Every universal joint in our crawler has a cross made of a small block and two pivots at right angles. You are designing the thicker pivot. There are six joints in a car, so 900 a year.

From the joint's centre: the block is 5.8 mm square and has a 3.2 mm bore along your pivot's axis. The fork's ears stand 3 to 5 mm out on each side, also bored 3.2 mm, and nothing may project beyond them. The thinner pivot is a 2 mm hardened pin that passes through the middle of block and barrel at 90 degrees. It has a waist at its centre, 1.7 mm in diameter and 1.85 mm long.

Both pivots go in by hand and must not walk out. The worst joint, at a front wheel, carries 4.3 N m and swings to 45 degrees on every turn. Grit gets in.

The ears centre on a 4 mm radius, so at 45 degrees 4.3 N m puts up to 4.3 / 0.008 / cos 45° = 760 N on each end of the barrel. It also rubs in the fork with grit about, so it is O1 tool steel, hardened and ground to 3.17 mm for the 3.2 mm bores. Its length is 10 mm, flush with the ears, with the edges broken by 0.2 mm.

The thin pin passes through a 2.03 mm cross hole, and that alone keeps the barrel from sliding out. To hold the pin in turn, the barrel is drilled 1.6 mm right through and tapped M2 from one end to the middle. A set screw there bears in the pin's waist, so one screw locks both pivots and nothing stands proud.

The thread costs section. Between block and ear about 4.7 mm² remain, and 760 / 4.7 = 162 MPa in shear, which hardened O1 bears easily. Tapping and reaming are done before hardening.

The model, in CadQuery:

```python
"""Cross barrel."""

import cadquery as cq

PIN_RUN = 2.03
COARSE = {2: 0.4, 2.5: 0.45, 3: 0.5, 4: 0.7}
FORK_D = 10
BARREL_D = 3.17

barrel = (
    cq.Workplane("XY")
    .cylinder(FORK_D, BARREL_D / 2)
    .faces("|Z")
    .edges()
    .chamfer(0.2)
    .faces(">Z")
    .workplane(origin=(0, 0, 0))
    .hole(2 - COARSE[2])
    .faces(">Z")
    .workplane(origin=(0, 0, 0))
    .hole(2, FORK_D / 2)
    .cut(cq.Workplane("XZ").cylinder(FORK_D + 4, PIN_RUN / 2))
)

result = barrel
```
